- The last piece of a 165 kg robot arm: customers bolt welding guns and grippers to it, and change them often.
- Datum: the tool face is 0, and depths run back from it. Angles count from the tool's locating pin.
- Tool side, to ISO 9409-1-125-6-M10: six M10 on a 125 mm circle, the first at 30°; a 10 H7 pin hole on the same circle; an 80 H7 centring bore.
- Arm side: a reducer's output plate, 124 mm across, with its face 20 mm back. It has twelve M8 threads on a 100 mm circle, the first at 15°, and an O-ring of 70 mm bore that must be covered.
- The reducer's fixed case, 146 mm across, starts 22 mm back. The joint's lip seal lies between plate and case.
- Load: 165 kg centred 200 mm in front and 150 mm to the side; peak torque 1,500 N m.
- An 8 mm gauge hole, radial, at 180° and 9 mm back.
- Weld spatter; 300 a year.

Frequent tool changes wear threads, so I choose C45 rather than aluminium. The part is round, so it is turned and then drilled.

The thickness is the 20 mm between the two faces. The M10 threads go 14 mm deep and their drill points stop just short of the back. The centring bore is 8 mm deep and leaves a solid 12 mm floor, which covers the O-ring and keeps the grease in.

Twelve M8 screws carry the torque by friction. At about 28 kN each and a friction of 0.12 they hold 12 x 28 x 0.12 x 0.05 = 2.0 kN m, against 1.5. Their heads are sunk 9 mm so that the tool lies flat. The 15° offset leaves over 6 mm of metal between their counterbores and the M10 threads.

At the back the rim grows from 148 to 152 mm and reaches 1.5 mm over the plate's edge. It ends 0.5 mm from the fixed case, and this narrow gap shields the lip seal from spatter.

The part in CadQuery (millimetres):

```python
"""Tool flange."""

import math
import cadquery as cq

HAND = 220  # wrist centre to the tool flange
PITCH = 1.5  # M10
CORE = 8.5  # M10
CLEAR = 9  # M8
COUNTERBORE = 15  # M8
ZERO_PIN = 8  # each axis has a pair of reamed holes, which a gauge joins at its zero


def polar(radius, angle):
    return (radius * math.cos(math.radians(angle)), radius * math.sin(math.radians(angle)))


def ring_of(radius, count, first=0):
    return [polar(radius, first + 360 * k / count) for k in range(count)]


def drill(d, depth, wide, wide_depth):
    """A drill pointing down from the origin, with a wider tapped or reamed length at its top."""
    profile = [(0, 1), (wide / 2, 1), (wide / 2, -wide_depth), (d / 2, -wide_depth)]
    if depth > wide_depth:
        profile.append((d / 2, -depth))
    profile.append((0, -depth - 0.3 * d))
    return cq.Workplane("XZ").polyline(profile).close().revolve()


CARRIER = 124
FACE_BOLTS = ring_of(50, 12, 15)
J6_FACE = 200
TOOL_BOLTS, TOOL_PILOT, FLANGE_THICK = ring_of(62.5, 6, 30), 80, HAND - J6_FACE
TOOL_FLANGE = [
    (0, -FLANGE_THICK),
    (CARRIER / 2, -FLANGE_THICK),
    (CARRIER / 2, -FLANGE_THICK - 1.5),
    (76 - 0.5, -FLANGE_THICK - 1.5),
    (76, -FLANGE_THICK - 1.5 + 0.5),
    (76, -FLANGE_THICK + 3 - 1),
    (76 - 1, -FLANGE_THICK + 3),
    (74, -FLANGE_THICK + 3),
    (74, -1),
    (74 - 1, 0),
    (TOOL_PILOT / 2 + 1, 0),
    (TOOL_PILOT / 2, -1),
    (TOOL_PILOT / 2, -8),
    (0, -8),
]
TOOL_PIN = polar(62.5, 0)

tapped = drill(CORE, 14 + math.ceil(2 * PITCH), 10, 14)
tool_bolts = cq.Workplane("XY").pushPoints(TOOL_BOLTS).eachpoint(lambda loc: tapped.val().moved(loc), True)
tool_pin = drill(9.8, 13, 10, 13).translate((*TOOL_PIN, 0))
tool_zero = (
    drill(ZERO_PIN - 0.2, 6 + 3, ZERO_PIN, 6 + 3)
    .rotate((0, 0, 0), (0, 1, 0), -90)
    .translate((-74, 0, -9))
)

flange = (
    cq.Workplane("XZ")
    .polyline(TOOL_FLANGE)
    .close()
    .revolve()
    .faces(">Z")
    .workplane(origin=(0, 0, 0))
    .pushPoints(FACE_BOLTS)
    .cboreHole(CLEAR, COUNTERBORE, 9)
)
for tool in [*tool_bolts.vals(), tool_pin.val(), tool_zero.val()]:
    flange = flange.cut(cq.Workplane(obj=tool))

result = flange
```
